Under a drone's hub is a battery bay: a deck hung from the hub's lower plate, with a bulkhead at front and rear. This part closes one long side and braces the deck fore and aft.

- The plate above is 1 mm thick and the deck below 1.5 mm. Their facing surfaces are 164.5 mm apart.
- The bulkheads' inner faces are 354 mm apart.
- Plate and deck are laser-cut and can be slotted to suit. Nothing may stand proud of the plate's upper face or the deck's underside.
- Deck, batteries and loaded cargo box come to 22 kg. At 2.5 g fore and aft, one wall takes 270 N in shear.
- It keeps spray off the batteries.
- Mass matters; 160 a year.

The wall is a shear panel, and a flat sheet does that best. I take 7075-T6, 0.8 mm thick. The 270 N over 354 x 0.8 mm makes about 1 MPa, while a panel this high and thin should buckle near 9. It weighs about 130 g.

I leave it whole. Lightening holes would save little and let spray in.

It stands between plate and deck on eight tabs, each 30 mm wide: four along the top and four along the bottom, at 55 and 135 mm either side of the middle. The tabs fit slots and are bonded, so they locate the wall and pass the shear on without brackets or screws. They are as long as the sheets are thick, 1 mm above and 1.5 below, and end flush.

The panel is 353.8 mm long, so it drops between the bulkheads. The laser cuts it in one pass, with no bends.

The model, in CadQuery:

```python
"""Bay wall."""

import cadquery as cq

ARM_Z = 790  # plane of the arm tubes
FLOOR_T = 1
DECK_T = 1.5
WALL_T = 0.8
HUB_H = 54  # between the plates
FLOOR_Z = ARM_Z - HUB_H / 2  # top of the lower plate
BELLY_Z = FLOOR_Z - FLOOR_T
TAB = 30
TAB_PLAY = 0.2
DECK_Z = 596  # underside
DECK_TOP = DECK_Z + DECK_T
BAY_H = BELLY_Z - DECK_TOP
BAY_Y = 177
WALL_TABS = (55, 135)
SIDES = (1, -1)

tabs = (
    cq.Workplane("XY")
    .pushPoints([(s * y, -DECK_T) for y in WALL_TABS for s in SIDES])
    .box(TAB, BAY_H + DECK_T + FLOOR_T, WALL_T, centered=(True, False, False))
)
wall = (
    cq.Workplane("XY")
    .box(2 * BAY_Y - TAB_PLAY, BAY_H, WALL_T, centered=(True, False, False))
    .union(tabs)
)

result = wall
```
